Needed, 300 a year: the pinion on the servo motor that turns a palletizing robot. Depths count from the motor's flange face. The shaft is 35 mm with a 10 mm key; its shoulder is at 25 mm and its end, which has an M8 thread, at 79 mm. The gear to be driven lies deeper than the shaft reaches, at 98 to 123 mm, with 90 teeth of module 3 on an axis 169.5 mm away. The motor is fitted with the pinion already on it, through a 92 mm hole. Peak torque is 70 N m, reversing, at up to 3,020 rpm in grease.

The wheel starts 19 mm beyond the shaft's end, so the pinion needs a long hub that carries its teeth past the shaft. It is 100 mm long and sits against the shaft's shoulder. The hub is 56 mm across.

The centre distance gives 2 × 169.5 / 3 − 90 = 23 teeth. Their tips measure 75 mm and pass the 92 mm hole. They are 28 mm wide, from 97 to 125 mm, and so cover the wheel with 1 to 2 mm over at each end.

The 35 mm bore and its keyway run right through, so the keyway can be broached and a long screw from the free end can reach the shaft's thread. Under the teeth about 10 mm of steel remains above the keyway.

The bar is tempered 42CrMo4. Bore and faces are ground before hobbing, so the teeth run true to the shaft; nitriding follows, with no quench to distort them.

The part in build123d (millimetres):

```python
"""Waist pinion. z = 0 is its free, toothed end, 125 deep from the motor's flange face; z rises toward the motor."""

import math
from collections import namedtuple
from build123d import *

Motor = namedtuple("Motor", "square spigot circle screw shaft shoulder reach key body brake length")


def polar(radius, angle):
    return Vector(radius * math.cos(math.radians(angle)), radius * math.sin(math.radians(angle)))


BIG_MOTOR = Motor(180, 114.3, 200, 12, 35, 25, 79, 10, 290, 360, 412)
MODULE = 3
PINION_TEETH = 23
BACKLASH = 0.12
PINION_LENGTH, PINION_WIDTH, PINION_HUB = 100, 28, 56


def chamfered(profile):
    """The points of a half section (radius, z); a third number is the chamfer of that corner."""
    points = []
    for k, corner in enumerate(profile):
        here = Vector(corner[:2])
        if len(corner) == 2:
            points.append(here)
        else:
            points += [here + (Vector(other[:2]) - here).normalized() * corner[2] for other in (profile[k - 1], profile[(k + 1) % len(profile)])]
    return [(round(p.X, 4), round(p.Y, 4)) for p in points]


def turned(profile):
    return Solid.revolve(Face(Wire.make_polygon([(r, 0, z) for r, z in chamfered(profile)])), 360, Axis.Z)


def ring(inner, outer, z0, z1):
    return turned([(inner / 2, z0), (outer / 2, z0), (outer / 2, z1), (inner / 2, z1)])


def tip_radius(teeth):
    return MODULE * (teeth + 2) / 2


PINION = [(BIG_MOTOR.shaft / 2, 0, 0.5), (tip_radius(PINION_TEETH), 0), (tip_radius(PINION_TEETH), PINION_WIDTH), (PINION_HUB / 2, PINION_WIDTH),
          (PINION_HUB / 2, PINION_LENGTH, 1), (BIG_MOTOR.shaft / 2, PINION_LENGTH, 0.5)]
KEY_RISE = 3  # DIN 6885


def gear_face(teeth):
    """Involute teeth of 20 degrees, the first one on +X."""
    pitch = MODULE * teeth / 2
    base, root, tip = pitch * math.cos(math.radians(20)), pitch - 1.25 * MODULE, tip_radius(teeth)

    def half_angle(r):
        involute = [math.tan(a) - a for a in (math.radians(20), math.acos(min(base / r, 1)))]
        return math.degrees((math.pi * MODULE / 2 - BACKLASH) / (2 * pitch) + involute[0] - involute[1])

    start, step = max(base, root), 360 / teeth
    radii = [start + (tip - start) * k / 5 for k in range(6)]
    edges = []
    for middle in (k * step for k in range(teeth)):
        for way in (-1, 1):
            edges.append(Edge.make_spline([polar(r, middle + way * half_angle(r)) for r in radii]))
            if root < base:
                edges.append(Edge.make_line(*(polar(r, middle + way * half_angle(r)) for r in (root, base))))
        edges.append(Edge.make_three_point_arc(*(polar(tip, middle + f * half_angle(tip)) for f in (-1, 0, 1))))
        edges.append(Edge.make_three_point_arc(*(polar(root, middle + a) for a in (half_angle(root), step / 2, step - half_angle(root)))))
    return Face(Wire.combine(edges, 1e-6)[0])


def keyway(motor, z0, z1):
    return Solid.make_box(motor.shaft / 2 + KEY_RISE + 0.3, motor.key, z1 - z0, Plane((0, -motor.key / 2, z0)))


section = PINION
teeth = PINION_TEETH
width = PINION_WIDTH
cuts = keyway(BIG_MOTOR, 0, PINION_LENGTH)

with BuildPart() as gear:
    add(turned(section))
    add(ring(MODULE * (teeth - 4), MODULE * (teeth + 4), 0, width), mode=Mode.SUBTRACT)
    with BuildSketch():
        add(gear_face(teeth))
        Circle(MODULE * (teeth - 4) / 2, mode=Mode.SUBTRACT)
    extrude(amount=width)
    add(cuts, mode=Mode.SUBTRACT)

result = gear.part
```
